- Covers a small stand in which two cable shoes slide up and down. It steadies their pins, stops the shoes at the top and holds a limit switch over one of them.
- Datum: midway between two cable drums, on the stand's top face.
- Stand: 50 mm wide, from 12 to 48 mm ahead. Only its front wall, from 31 to 48 mm ahead, reaches up to the lid; behind that its floor lies 23 mm lower, to make room for the shoes, and the lid overhangs. The wall has 4.5 mm through holes 14 mm to each side, 40 mm ahead.
- Pins: four of 4 mm, 8 and 20 mm to each side, 24 mm ahead, pressed into the stand's floor and ending 3 mm above its top face.
- Switch: M8 x 1 neck, pointing down, 14 mm to the right and 17 mm ahead. Its height is set at assembly.
- Forces: a few newtons. Indoors and dry.
- Make 60 a year.

Everything here happens in one plane, so a flat plate does the job: 6 mm aluminium 6061-T6, laser-cut, then drilled and tapped in a jig.

The thickness gives the switch six turns of its M8 x 1 thread, enough to set its height and lock it with a nut. It also takes in the pins' 3 mm ends. Their holes are 4.1 mm, so the lid steadies the pins without fighting the press fits below.

The lid follows the stand's outline but reaches 2 mm further back, to 10 mm ahead of the datum. At the stand's own edge only 1 mm of metal would remain behind the switch's thread; now it is 3 mm. The switch lies midway between two pins, with about 3 mm of metal to each. Two 4.5 mm holes match the stand's, so the same screws hold both.

The model, in FreeCAD:

```python
"""Guide lid."""

import FreeCAD as App
import Part
from FreeCAD import Vector

SIDES = (1, -1)
SWITCH_THREAD = (8, 1)
GUIDE_HALF = 25
GUIDE_Y = (-48, -12)
GUIDE_LID_T = 6
GUIDE_PIN = (4, 35)
SHOE_SWITCH = (14, -17)
SHOE_PINS = [(20, -24), (8, -24)]
GUIDE_SCREWS = [(-14, -40), (14, -40)]
CLEARANCE = {3: 3.4, 4: 4.5, 5: 5.5, 6: 6.6, 8: 9, 10: 11}

GUIDE_PINS = [(side * x, y) for side in SIDES for x, y in SHOE_PINS]


def make_guide_lid():
    lid = Part.makeBox(2 * GUIDE_HALF, GUIDE_Y[1] - GUIDE_Y[0] + 2, GUIDE_LID_T,
                       Vector(-GUIDE_HALF, GUIDE_Y[0], 0))
    corners = [e for e in lid.Edges if abs(e.CenterOfMass.z - GUIDE_LID_T / 2) < 1e-6]
    lid = lid.makeFillet(2, corners)
    holes = []
    for points, diameter in ((GUIDE_SCREWS, CLEARANCE[4]), (GUIDE_PINS, GUIDE_PIN[0] + 0.1), ([SHOE_SWITCH], SWITCH_THREAD[0])):
        for x, y in points:
            holes.append(Part.makeCylinder(diameter / 2, GUIDE_LID_T, Vector(x, y, 0)))
    return lid.cut(holes)


result = make_guide_lid()
Part.show(result)
```
